- Lower of two bars on a forklift's carriage; the fork arms lean on it and hook under it.
- Standard: ISO 2328 class 2A, 407 mm over both bars. Lip 16 mm thick and 13 mm high, with a 20° flank behind.
- Datum: the bar's lower edge z = 0, its front face x = 0, the carriage's middle y = 0.
- Fork hooks are 80 mm wide and must come off without dismantling the carriage.
- Fixed behind it: side plates at y = ±241 to 261, and a chain plate from z = 40 to 65 within y = ±125. End posts stand on top at y = ±310 to 330.
- A sensor's mount is held behind it by an M6 countersunk screw at y = 0, z = 32; nothing may stand proud in front.
- Load: up to 10.5 kN rearwards from one fork, at y = ±250.
- 200 a year.

The standard fixes the lip, and the rest can stay a plain flat bar. It is sawn from S355, 70 × 30 mm and 660 mm long, so that it ends flush with the posts. Only the lip's flank and one gap are milled.

The gap is 90 mm wide in the middle of the lip. A fork slides to it along the bars, and its 80 mm hook drops out with 5 mm to spare on each side.

In working position the forks stand right in front of the side plates, so the 10.5 kN goes through the bar into them and hardly bends it.

The sensor's screw passes through a countersunk hole at z = 32. Its head sits flush, clear of the forks and the load. S355 welds well to the plates behind.

CAD program (FreeCAD, mm):

```python
"""Lower bar, drawn upside down: its lip is on top and the bar's lower edge is z = 0, so a height z in the brief is -z here."""

import math
import FreeCAD as App
import Part
from FreeCAD import Vector

FORE = Vector(1, 0, 0)
CLEAR = {3: 3.4, 4: 4.5, 5: 5.5, 6: 6.6, 8: 9, 10: 11, 12: 13.5, 16: 17.5}
BAR_T, BAR_H, CARRIAGE_Y = 30, 70, 330
BAR_LOW = 128
LIP_T = 16
LIP_H = 13
LIP_ANGLE = 20
ANCHOR_PLATE_T = 25
ANCHOR_PLATE_Z = BAR_LOW + BAR_H - ANCHOR_PLATE_T - 5
HOOK_W = 80
SENSOR_MOUNT = (20, 16)
SENSOR_Z = ANCHOR_PLATE_Z - SENSOR_MOUNT[1] / 2


def lip_flank(top, depth):
    """x and z of the lip's sloping back, or of a hook's, at its top and further down."""
    return [(-top, 0), (-top - depth * math.tan(math.radians(LIP_ANGLE)), -depth)]


notches = [0]
width = HOOK_W + 10

bar = Part.makeBox(BAR_T, 2 * CARRIAGE_Y, BAR_H, Vector(-BAR_T, -CARRIAGE_Y, -BAR_H))

points = [Vector(x, -CARRIAGE_Y, z) for x, z in lip_flank(LIP_T, LIP_H) + [(-BAR_T, -LIP_H), (-BAR_T, 0)]]
behind_lip = Part.Face(Part.makePolygon(points + points[:1])).extrude(Vector(0, 2 * CARRIAGE_Y, 0))
bar = bar.cut(behind_lip)

for y in notches:
    bar = bar.cut(Part.makeBox(BAR_T, width, LIP_H, Vector(-BAR_T, y - width / 2, -LIP_H)))

sensor = Vector(0, 0, BAR_LOW - SENSOR_Z)
sink_radius, sink_angle = 6.72, 90
sink_depth = sink_radius / math.tan(math.radians(sink_angle / 2))
bar = bar.cut(Part.makeCylinder(CLEAR[6] / 2, BAR_T, sensor, -FORE))
bar = bar.cut(Part.makeCone(sink_radius, 0, sink_depth, sensor, -FORE))

result = bar.removeSplitter()
Part.show(result)
```
